This is one half, split at mid-height, of the case of a 3 kg lithium battery that slides into a delivery robot and is pulled out by hand. Measured from the middle of the cells (x across, y toward the hand), the block inside is 137 mm wide and 38.6 mm high, and stands on four 3 mm holder plates, 248 mm long, that begin at x = ±12 and ±56; a 140 × 36 × 1.6 mm protection board stands crosswise with its inner face at y = −127, and its 19 × 11.6 mm socket ends at y = −150 and takes the plug's push. The guides are 148.8 mm apart and 43.4 mm high, the entry port's outer face lies at y = 109, and a cover closes at y = 177. Cells can burn, so the case must not feed a flame; 500 halves a year.

At 500 halves a year I want one mould for top and bottom. The half therefore has two screw bosses on one side and two plain holes opposite; turned over, each boss meets a hole.

It is moulded in flame-retardant PC-ABS with 2 mm walls, 148 × 292 mm and 21.5 mm deep. Two halves make 43 mm, which leaves 0.4 mm under the guides.

Low ribs on the floor locate the holder plates in 3.4 mm slots, and taller ones stop the cells' ends. Four pairs of ribs grip the protection board, so the plug's force goes into the case and not into the soldered tabs. The socket has half a window in the front wall.

The hand end has a loop 3 mm thick on each half, with an opening 72 mm wide for three fingers. It ends at y = 173.5, inside the cover. A 4 mm lip outside, at y = 109, meets the port's face and ends the travel before the plug bottoms.

The model, in CadQuery:

```python
"""Battery shell. The lower half; turned over, the same moulding is the upper."""

import math
import cadquery as cq

DRAFT = 1.5  # degrees
CLEAR = {2.2: 2.6, 2.9: 3.4, 3: 3.4, 4: 4.5, 4.2: 4.8, 5: 5.5}  # clearance holes by screw size
PILOT = {2.2: 1.7, 2.9: 2.3, 4.2: 3.3}  # holes for thread-forming screws
TRAY_Y = 186
HATCH_GASKET = 1
BOARD_T = 1.6
CELL_L = 65
CELL_X = 3
HOLDER_W = 3
HOLDER_X = (12, 56)
HOLDER_END = 124
PACK_X, PACK_FRONT, PACK_REAR, PACK_H, PACK_WALL, PACK_GRIP = 74, -150, 142, 43, 2, 31.5
PACK_SCREWS = [(61, -138), (61, 131)]
PACK_HEADS = [(-x, y) for x, y in PACK_SCREWS]
GUARD_Y = -127  # the protection board's face
PACK_Y = 78


def level(z):
    """A workplane seen from above: u is x, v is y."""
    return cq.Workplane("XY", origin=(0, 0, z))


def rods(spots, d, start, end, taper):
    """Round bosses or holes from start down to end, d across at the start."""
    length = start - end
    cone = cq.Solid.makeCone(
        d / 2,
        d / 2 - length * math.tan(math.radians(taper)),
        length,
        cq.Vector(0, 0, 0),
        cq.Vector(0, 0, -1),
    )
    return level(start).pushPoints(spots).eachpoint(lambda loc: cone.moved(loc), True)


def plate(width, y0, y1, r):
    """A 3 mm plate under the parting face, with rounded corners."""
    return (
        level(0)
        .center(0, (y0 + y1) / 2)
        .rect(width, y1 - y0)
        .extrude(-3)
        .edges("|Z")
        .fillet(r)
    )


def pack_form(depth):
    floor = depth - PACK_H / 2
    profile = (
        cq.Sketch()
        .rect(2 * (PACK_X - depth), PACK_REAR - PACK_FRONT - 2 * depth)
        .vertices()
        .fillet(6 - depth)
    )
    return (
        level(0)
        .center(0, (PACK_FRONT + PACK_REAR) / 2)
        .placeSketch(profile)
        .extrude(floor, taper=DRAFT)
        .cut(rods(PACK_HEADS, 6.4 + 2 * depth, depth - PACK_WALL, floor - 1, -DRAFT))
    )


floor, stop = PACK_WALL - PACK_H / 2, TRAY_Y + HATCH_GASKET - PACK_Y

# the grip
grip = plate(92, PACK_REAR - 20, PACK_REAR + PACK_GRIP, 12).cut(
    plate(72, PACK_REAR - 20, PACK_REAR + PACK_GRIP - 11, 6)
)

part = pack_form(0).union(grip).cut(pack_form(PACK_WALL))
part = part.union(rods(PACK_SCREWS, 5.6, 0, floor - 0.5, -DRAFT / 2))

# ribs around the cell holders
part = part.union(
    level(floor - 0.5)
    .pushPoints([(0, s * (HOLDER_END + 1)) for s in (1, -1)])
    .rect(100, 1.4)
    .extrude(3.5)
)
part = part.union(
    level(floor - 0.5)
    .pushPoints([(s * (x + d), 0) for s in (1, -1) for x in HOLDER_X for d in (-0.8, HOLDER_W + 0.8)])
    .rect(1.2, 200)
    .extrude(2)
)

# ribs between the cells and the side walls
x0, x1 = CELL_X + CELL_L + 0.7, PACK_X - 1.5
part = part.union(
    level(floor - 0.5)
    .pushPoints([(s * (x0 + x1) / 2, y) for s in (1, -1) for y in (-100, -35, 35, 100)])
    .rect(x1 - x0, 1.4)
    .extrude(12.5, taper=DRAFT / 2)
)

# meets the port's face before the plug bottoms
part = part.union(
    level(0.5 - PACK_H / 2)
    .center(0, stop + 0.9)
    .rect(100, 1.8)
    .extrude(-4.5, taper=DRAFT / 2)
)

# slots for the protection board, which take the plug's force
for y0, y1 in ((GUARD_Y + 0.1, -HOLDER_END - 0.3), (GUARD_Y - 9, GUARD_Y - BOARD_T - 0.1)):
    part = part.union(
        level(floor - 0.5)
        .pushPoints([(x, (y0 + y1) / 2) for x in (-48, -20, 20, 48)])
        .rect(1.4, y1 - y0)
        .extrude(7.5, taper=DRAFT / 2)
    )

# boss cores, pilot holes and clearance holes
part = part.cut(rods(PACK_SCREWS, 3, -10, -PACK_H / 2, -DRAFT / 2))
part = part.cut(rods(PACK_SCREWS, PILOT[2.9] + 0.05, 0, -8.5, DRAFT / 2.5))
part = part.cut(level(1).pushPoints(PACK_HEADS).circle(CLEAR[2.9] / 2).extrude(-4))

# opening in the front wall
part = part.cut(
    cq.Workplane("XZ", origin=(0, PACK_FRONT + 4, 0))
    .polyline([(-10.2, 1), (10.2, 1), (9.7, -6), (-9.7, -6)])
    .close()
    .extrude(5)
)

result = part
```
